A garden tractor's steering column ends in a 12-tooth pinion, module 2.5, 20 degree pressure angle, profile shift +0.4. The sector meshes with it and swings a drag link. Take the sector's pivot as datum: a 12 mm shoulder screw with a shoulder 4.6 mm long. The pinion's axis is 80 mm from it. On the opposite side, 70 mm from the pivot, the sector carries the drag link's M10 ball stud. The ball's centre stands 22 mm above the sector's face. With the tail swung 44 degrees toward the front axle, the drag link leaves the ball 55 degrees off square to the tail and slopes 26 degrees to the plate. It must swing 44 degrees each way and stop there against a second such shoulder screw, fixed 38 mm from the pivot toward the pinion. A hard pull on the steering wheel puts 2,200 N on the teeth. The gear sits in the open under the tank, in dust; 100,000 are made a year.

The centre distance fixes the tooth count: 2 × 80 / 2.5 − 12 = 52, with a shift of −0.4 to match the pinion. Only 16 teeth are needed. The swing uses 44 / 6.9 = 6.4 on each side, and the rest keep the mesh full at the ends.

The shoulder screws leave room for 4 mm plate with 0.6 mm of play, but the drag link's slant calls for 6 mm, as shown below. The negative shift thins the teeth at the root and lowers their form factor from 0.4 to about 0.28. On a 6 mm face 2,200 N gives about 2,200 / (6 × 2.5 × 0.28) = 520 MPa at the tooth root. Mild steel would yield, so the sector is stamped from C45 and hardened to 42 HRC. Hardened teeth would crack from sharp corners at their roots, so these have a 0.6 mm radius; the pinion's tips stay 80 − 18.5 − 60.9 = 0.6 mm off the root, so it clears them.

A curved slot, 12.6 mm wide at 38 mm radius, rides on the second screw, so the sector limits its own travel. The tail tapers from 22 mm radius at the pivot to 14 mm at the stud. The drag link's 2,200 × 65 / 70 = 2,040 N bends the tail beside the pivot to about 65 MPa in the plate's own plane.

The link's slant is far worse. Just short of the forward stop it adds 2,040 × tan 55° = 2,910 N along the tail, 22 mm above the plate's face, and 2,040 / cos 55° × tan 26° = 1,730 N square to the plate. At 50 mm from the stud the tail is 40 mm wide, and 4 mm plate would reach (1,730 × 50 + 2,910 × 24) / (40 × 4² / 6) = 1,470 MPa. C45 at 42 HRC yields near 1,150 MPa, so such a tail would stay bent after a hard pull. The plate is therefore 6 mm thick, which brings the tail to (1,730 × 50 + 2,910 × 25) / (40 × 6² / 6) = 660 MPa, or about 740 MPa with the bending in its own plane. The corners where the tail leaves the toothed part have a 5 mm radius, since it bends hardest there.

Shoulders of 4.6 mm would clamp this plate. The designer of the two screws is asked for 6.6 mm shoulders, which keep the 0.6 mm of play. The ball rises 2 mm with the plate's face, and the drag link is set about 0.8 mm longer at its threaded ends.

The model, in FreeCAD:

```python
"""Sector."""

from math import acos, cos, pi, radians, sin, sqrt, tan

import FreeCAD as App
import Part
from FreeCAD import Vector

LINK = 6  # the screws' shoulders are LINK + 2 * PLAY long
PLAY = 0.3
PIVOT = 12.3
ROOT_RADIUS, WAIST_RADIUS = 0.6, 5
MODULE, SHIFT, STEERING_TEETH, SECTOR_ARM, SECTOR_STOP, LOCK = 2.5, 0.4, (12, 52), 70, 38, 44


def plate(edges):
    """A plate, LINK thick, from its outline in the XY plane."""
    return Part.Face(Part.Wire(edges)).extrude(Vector(0, 0, LINK))


def arc(a, b, c):
    return Part.Arc(a, b, c).toShape()


def upright_edges(shape):
    """The edges along z, which are the only ones with their middle at half the thickness."""
    return [edge for edge in shape.Edges if abs(edge.CenterOfMass.z - LINK / 2) < 0.01]


def link(r1, r2, length):
    """A link round a circle at the origin and a smaller one down -y."""
    s = (r1 - r2) / length
    c = sqrt(1 - s**2)
    right, left = Vector(r1 * c, -r1 * s), Vector(-r1 * c, -r1 * s)
    low_left, low_right = Vector(-r2 * c, -length - r2 * s), Vector(r2 * c, -length - r2 * s)
    return plate([
        arc(right, Vector(0, r1), left),
        Part.makeLine(left, low_left),
        arc(low_left, Vector(0, -length - r2), low_right),
        Part.makeLine(low_right, right),
    ])


def arc_slot(reach, lock):
    """The slot for a shoulder screw that runs to both sides of +y about the origin."""
    end = radians(lock) - 0.2 / reach  # the slot has play at its sides, not at its ends
    half = (PIVOT + PLAY) / 2
    inner, outer = reach - half, reach + half

    def at(r, angle):
        return Vector(r * sin(angle), r * cos(angle))

    return plate([
        arc(at(inner, -end), at(inner, 0), at(inner, end)),
        arc(at(inner, end), at(reach, end) + at(half, end + pi / 2), at(outer, end)),
        arc(at(outer, end), at(outer, 0), at(outer, -end)),
        arc(at(outer, -end), at(reach, -end) + at(half, -end - pi / 2), at(inner, -end)),
    ])


def tooth(teeth, shift):
    """One involute tooth along x, 20 degrees, with 0.2 of backlash."""
    pitch, angle = MODULE * teeth / 2, radians(20)
    root, tip, base = pitch - MODULE * (1.25 - shift), pitch + MODULE * (1 + shift), pitch * cos(angle)

    def flank(r, side):
        roll = acos(min(base / r, 1))
        half = (pi / 2 + 2 * shift * tan(angle) - 0.2 / MODULE) / teeth + tan(angle) - angle - tan(roll) + roll
        return Vector(r * cos(half), side * r * sin(half))

    low = max(base, root + ROOT_RADIUS + 0.1)  # the side is straight below this, to take the root's radius
    middle = (low + tip) / 2
    foot_right = Vector(root - 1.5, flank(low, -1).y)
    foot_left = Vector(root - 1.5, flank(low, 1).y)
    return plate([
        arc(flank(low, -1), flank(middle, -1), flank(tip, -1)),
        Part.makeLine(flank(tip, -1), flank(tip, 1)),
        arc(flank(tip, 1), flank(middle, 1), flank(low, 1)),
        Part.makeLine(flank(low, 1), foot_left),
        Part.makeLine(foot_left, foot_right),
        Part.makeLine(foot_right, flank(low, -1)),
    ])


teeth = STEERING_TEETH[1]
one_tooth = tooth(teeth, -SHIFT)
rim = [
    one_tooth.rotated(Vector(0, 0, 0), Vector(0, 0, 1), 90 + (i - 7.5) * 360 / teeth)
    for i in range(16)
]
corners = [(-16, -20), (16, -20), (80, 36), (80, 80), (-80, 80), (-80, 36), (-16, -20)]
blank = plate(Part.makePolygon([Vector(x, y, 0) for x, y in corners]).Edges)

root = MODULE * (teeth / 2 - 1.25 - SHIFT)
toothed = Part.makeCylinder(root, LINK).common(blank).multiFuse(rim).removeSplitter()
# The corners between the teeth and the root circle; that circle's two ends lie below y = 20
root_corners = [
    edge
    for edge in upright_edges(toothed)
    if edge.CenterOfMass.y > 20 and sqrt(edge.CenterOfMass.x ** 2 + edge.CenterOfMass.y ** 2) < root + 0.1
]

sector = toothed.makeFillet(ROOT_RADIUS, root_corners)
sector = sector.fuse(link(22, 14, SECTOR_ARM)).removeSplitter()
# where the tail leaves the toothed part
waist = [
    edge
    for edge in upright_edges(sector)
    if abs(edge.CenterOfMass.x) < 25 and -20 < edge.CenterOfMass.y < -10
]
sector = sector.makeFillet(WAIST_RADIUS, waist)
sector = sector.cut(arc_slot(SECTOR_STOP, LOCK))
sector = sector.cut(Part.makeCylinder(PIVOT / 2, LINK))
sector = sector.cut(Part.makeCylinder(10.4 / 2, LINK, Vector(0, -SECTOR_ARM, 0)))

result = sector
Part.show(result)
```
